Users bolt grippers to this flange at the end of a 5 kg robot arm, and change them often. It must offer ISO 9409-1-50-4-M6: four M6 threads on a 50 mm circle, a Ø6 pin hole, a Ø31.5 recess and a Ø63 rim.

Behind it is a round housing, Ø87 outside and Ø71 in the bore. Take its end face as zero; the tool face lies at 10 mm. The housing has six M3 threads on a 77 mm circle, the first at 30°, which begin 4.2 mm down and end at 11 mm. A Ø3 dowel at 0° on that circle stands 3 mm proud. Inside, a circuit board hangs from the flange on three M2.5 posts at (±19, 12) and (0, −12) mm, with 5 mm studs.

The payload can tilt it with about 10 N m, and a collision twists it with 70 N m. Coolant must not get past (IP67). The tool is earthed through its own screws, this flange and the M3 screws into the housing. Yearly need: 2,000.

Frequent tool changes wear threads, so I choose 7075-T6, the stronger aluminium, turned and then drilled, and anodised. The seats of the M3 heads and all threads are masked and stay bare, because the oxide insulates and would cut the tool off from earth. The M6 threads are 9 mm deep, one and a half diameters. The flange is 16 mm thick there, so even the drill's point leaves 3 mm of floor and no water gets in.

A spigot 6 mm long centres the flange in the housing. Its groove, Ø68.7 × 2.1 mm, squeezes a 1.5 mm O-ring to about 1.15 mm.

The outer plate is Ø83 and 3 mm thick. Pockets 1.2 mm deep, open at the rim, take the M3 heads and leave 1.8 mm under them. With the housing's 4.2 mm relief, each M3 × 12 screw is free to stretch over 6 mm and has 6 mm of thread in hold.

The board's three holes are blind. Three further M4 holes lie on the 50 mm circle.

The part in CadQuery (millimetres):

```python
"""Tool flange. The housing's end face is at z = 53 here, and the tool face at z = 63."""

import math
import cadquery as cq

TOOL_LENGTH = 145  # from the axis of the wrist's last bend to the tool face
J6_SEAM = 82  # from that axis to the housing's far end, where z = 0
LEAD_IN = 0.5
LINK_SLIP = 0.08
PITCH = {2.5: 0.45, 4: 0.7, 6: 1.0}
CLEARANCE = {2.5: 2.9, 3: 3.4, 4: 4.5, 5: 5.5, 6: 6.6, 8: 9}
DRILL_ANGLE = 140
DOWEL_FREE = 3.1  # the hole that an ISO 2338 dowel clocks
STANDOFF_STUD = 5
BOARD_SCREW = 2.5
NODE_HOLES = [(-19, -12), (19, -12), (0, 12)]
TOOL_FACE = TOOL_LENGTH - J6_SEAM
DRUM_BORE = 71
DRUM_LENGTH = 53
FLANGE_D, FLANGE_T, FLANGE_SPIGOT, FLANGE_CIRCLE, FLANGE_ANGLES = 83, 3, 6, 77, range(30, 390, 60)
FLANGE_POCKET, FLANGE_POCKET_DEPTH = 7, 1.2  # for the screw heads, open at the rim
TOOL_RIM, TOOL_RECESS, TOOL_RECESS_DEPTH, TOOL_CIRCLE, TOOL_SCREW, TOOL_PIN = 63, 31.5, 6, 50, 6, 6
FLANGE_GROOVE = (68.7, 2.1)


def polar(d, angles):
    return [(d / 2 * math.cos(math.radians(a)), d / 2 * math.sin(math.radians(a))) for a in angles]


def stepped(d, depth, drill, drill_depth):
    """A blind hole, down from the origin, with the drill's deeper end and its tip."""
    tip = drill / 2 / math.tan(math.radians(DRILL_ANGLE / 2))
    return (
        cq.Workplane("XZ")
        .polyline([(0, 0), (d / 2, 0), (d / 2, -depth), (drill / 2, -depth), (drill / 2, -drill_depth), (0, -drill_depth - tip)])
        .close()
        .revolve(360, (0, 0, 0), (0, 1, 0))
        .val()
    )


def tapped(d, depth):
    return stepped(d, depth, round(d - PITCH[d], 2), depth + 3 * PITCH[d])


def reamed(d, depth):
    return stepped(d, depth, round(d - 0.2, 1), depth + 1)


FLANGE_BACK = DRUM_LENGTH - FLANGE_SPIGOT
FLANGE_FRONT = DRUM_LENGTH + FLANGE_T

spigot_d = DRUM_BORE - LINK_SLIP
groove_d, groove_w = FLANGE_GROOVE

spigot = (
    cq.Workplane("XY", origin=(0, 0, FLANGE_BACK))
    .circle(spigot_d / 2)
    .extrude(FLANGE_SPIGOT)
    .faces("<Z")
    .edges()
    .chamfer(LEAD_IN)
)
groove = (
    cq.Workplane("XY", origin=(0, 0, DRUM_LENGTH - FLANGE_SPIGOT / 2 - groove_w / 2))
    .circle(spigot_d / 2 + 1)
    .circle(groove_d / 2)
    .extrude(groove_w)
)
plate = (
    cq.Workplane("XY", origin=(0, 0, DRUM_LENGTH))
    .circle(FLANGE_D / 2)
    .extrude(FLANGE_T)
    .faces(">Z")
    .edges()
    .chamfer(LEAD_IN)
)
boss = (
    cq.Workplane("XY", origin=(0, 0, FLANGE_FRONT))
    .circle((TOOL_RIM - 0.02) / 2)
    .extrude(TOOL_FACE - FLANGE_FRONT)
    .copyWorkplane(cq.Workplane("XY", origin=(0, 0, TOOL_FACE)))
    .circle(TOOL_RECESS / 2)
    .cutBlind(-TOOL_RECESS_DEPTH)
    .faces(">Z")
    .edges()
    .chamfer(LEAD_IN)
)
flange = spigot.cut(groove).union(plate).union(boss)

# screws, their head pockets and the dowel, through the plate
front = cq.Workplane("XY", origin=(0, 0, FLANGE_FRONT))
flange = (
    flange.copyWorkplane(front)
    .pushPoints(polar(FLANGE_CIRCLE, FLANGE_ANGLES))
    .circle(CLEARANCE[3] / 2)
    .cutBlind(-FLANGE_T)
    .copyWorkplane(front)
    .pushPoints(polar(FLANGE_CIRCLE, FLANGE_ANGLES))
    .circle(FLANGE_POCKET / 2)
    .cutBlind(-FLANGE_POCKET_DEPTH)
    .copyWorkplane(front)
    .pushPoints(polar(FLANGE_CIRCLE, [0]))
    .circle(DOWEL_FREE / 2)
    .cutBlind(-FLANGE_T)
)

# blind holes in the tool face
tool_face = cq.Workplane("XY", origin=(0, 0, TOOL_FACE))
tool_screw = tapped(TOOL_SCREW, 9)
tool_pin = reamed(TOOL_PIN, 7)
small_screw = tapped(4, 6)
flange = (
    flange.copyWorkplane(tool_face)
    .pushPoints(polar(TOOL_CIRCLE, range(45, 360, 90)))
    .cutEach(lambda loc: tool_screw.moved(loc), True)
    .copyWorkplane(tool_face)
    .pushPoints(polar(TOOL_CIRCLE, [90]))
    .cutEach(lambda loc: tool_pin.moved(loc), True)
    .copyWorkplane(tool_face)
    .pushPoints(polar(TOOL_CIRCLE, (0, 180, 270)))
    .cutEach(lambda loc: small_screw.moved(loc), True)
)

# standoffs for the board, in the back face, seen from behind
back = cq.Workplane(cq.Plane(origin=(0, 0, FLANGE_BACK), xDir=(1, 0, 0), normal=(0, 0, -1)))
standoff = tapped(BOARD_SCREW, STANDOFF_STUD + 1)
flange = (
    flange.copyWorkplane(back)
    .pushPoints(NODE_HOLES)
    .cutEach(lambda loc: standoff.moved(loc), True)
)

result = flange
```
